- Holds a load under a flying drone by a loop of 3 mm cord and lets it go when a small servo turns it by 100°.
- Load: 40 N, straight down, in a 2 g pull-up.
- Datum: turning axis, z = 0 on the hook's face toward the servo, +z away from it; angles are counted so that the load pulls at 90°.
- Axle: steel pin, 3 x 20, along the axis, in a seat on each side of the hook.
- Drive: steel pin, 2.5 x 18, at 10 mm radius and 220°. The servo's horn, which holds its other end, has its near face at z = -9.5.
- Servo: 0.13 N m rated, 0.4 at stall.
- Room: 13.6 mm radius, and 0.3 mm beyond each face of a 6 mm thickness; hub and drive may reach toward the servo, the hub within 4.3 mm radius and as far as the axle's seat, which begins at z = -4.
- The loop is offered up by hand and must be caught as the hook shuts.
- 150 a year.

A load that can turn the hook has to be held by the servo all through the flight. So the finger is an arc about the axle: the pull passes through the axis and the servo fights friction only. With the cord wrapped half round the finger at 8 mm radius and a coefficient of 0.4, that is 0.22 N m at 40 N, well under stall.

The finger is 5 wide and 6 thick. At its root the load bends it to about 8 MPa when shut, and to about 20 just before the cord slips off the tip. Printed flat and solid in carbon-filled PLA, it takes that along the layers. Its inner edges are broken by 1.2 mm where the cord hangs, and a long thin tip scoops the loop up. The break runs out about halfway along that tip, so as drawn the cord slips off over square edges. Those must be rounded by about 0.5 mm with a file after printing.

At stall the drive pin pushes with 0.4 / 0.010 = 40 N. A printed boss alone would take that across its layers. The pin therefore runs through the boss and the hook's full thickness, and the steel carries it. Both pin holes are reamed 0.02 under size for a press fit.

The model, in build123d:

```python
"""Release hook. Its own axle carries the load. The finger is concentric with it, so the load cannot open it and the servo works against friction only
(0.11 N m at 2 kg and 0.22 at 40 N, with a coefficient of 0.4); the long tip scoops the loop up as it shuts"""

from math import cos, radians, sin
from build123d import *

FIT = 0.2  # play a side between printed pieces
DOWEL_PRESS = 2.98
SERVO_UP = 7
SERVO_BOSS_H = 3
HORN_Z = SERVO_UP + SERVO_BOSS_H + 0.5
HORN_H = 4
HOOK_Z, HOOK_T, HOOK_R, HOOK_W, HOOK_HUB, HOOK_NOSE, HOOK_EDGE, HOOK_PLAY = 24, 6, 13, 5, 8, 0.9, 1.2, 0.3
HOOK_TIP = 20
HOOK_RAMP = 72
HOOK_THROAT = 112
HOOK_ARM = 220
PIN_PRESS = 2.48
PIN_R = 10
LOOP_SLOT = (3, 4)


def rod(d, z, at=((0, 0),), mode=Mode.ADD):
    """Upright cylinders between two z."""
    with Locations(*[(x, y, sum(z) / 2) for x, y in at]):
        Cylinder(d / 2, abs(z[1] - z[0]), mode=mode)


def outline(*corners):
    """A polygon; a third number rounds that corner."""
    with BuildSketch() as sketch:
        Polygon(*[c[:2] for c in corners], align=None)
        for x, y, *radius in corners:
            if radius:
                fillet(sketch.vertices().sort_by_distance((x, y, 0))[0], radius[0])
    return sketch.sketch


def polar(r, angle):
    return r * cos(radians(angle)), r * sin(radians(angle))


inner, hub, boss, tip = HOOK_R - HOOK_W, HOOK_HUB / 2, HOOK_R - PIN_R, HOOK_R - 2 * HOOK_NOSE
with BuildPart() as hook:
    with BuildSketch():
        with BuildLine():
            CenterArc((0, 0), HOOK_R, HOOK_TIP, HOOK_ARM - HOOK_TIP)
            CenterArc(polar(PIN_R, HOOK_ARM), boss, HOOK_ARM, 180)
            Line(polar(PIN_R - boss, HOOK_ARM), polar(hub, HOOK_ARM))
            CenterArc((0, 0), hub, HOOK_ARM, 360 + HOOK_THROAT - HOOK_ARM)
            CenterArc(polar((hub + inner) / 2, HOOK_THROAT), (inner - hub) / 2, HOOK_THROAT, 180)
            CenterArc((0, 0), inner, HOOK_RAMP, HOOK_THROAT - HOOK_RAMP)
            ThreePointArc(polar(inner, HOOK_RAMP), polar(0.6 * inner + 0.4 * tip, (HOOK_RAMP + HOOK_TIP) / 2), polar(tip, HOOK_TIP))
            CenterArc(polar(HOOK_R - HOOK_NOSE, HOOK_TIP), HOOK_NOSE, HOOK_TIP, -180)
        make_face()
    extrude(amount=HOOK_T, dir=(0, 0, 1))
    for z, side in ((0, 1), (HOOK_T, -1)):  # the cord hangs over broken edges; the break runs out about halfway along the tip
        edge = outline((inner - 1, z), (inner + HOOK_EDGE, z), (inner - 1, z + side * (HOOK_EDGE + 1)))
        revolve(Rot(0, 0, HOOK_TIP) * (Plane.XZ * edge), Axis.Z, HOOK_THROAT - HOOK_TIP, mode=Mode.SUBTRACT)
    rod(HOOK_HUB, (HOOK_PLAY - LOOP_SLOT[1], 0))
    rod(2 * boss, (HORN_Z + HORN_H + FIT - HOOK_Z, 0), [polar(PIN_R, HOOK_ARM)])
    rod(DOWEL_PRESS, (-HOOK_Z, HOOK_T), mode=Mode.SUBTRACT)
    rod(PIN_PRESS, (-HOOK_Z, HOOK_T), [polar(PIN_R, HOOK_ARM)], Mode.SUBTRACT)

result = hook.part
```
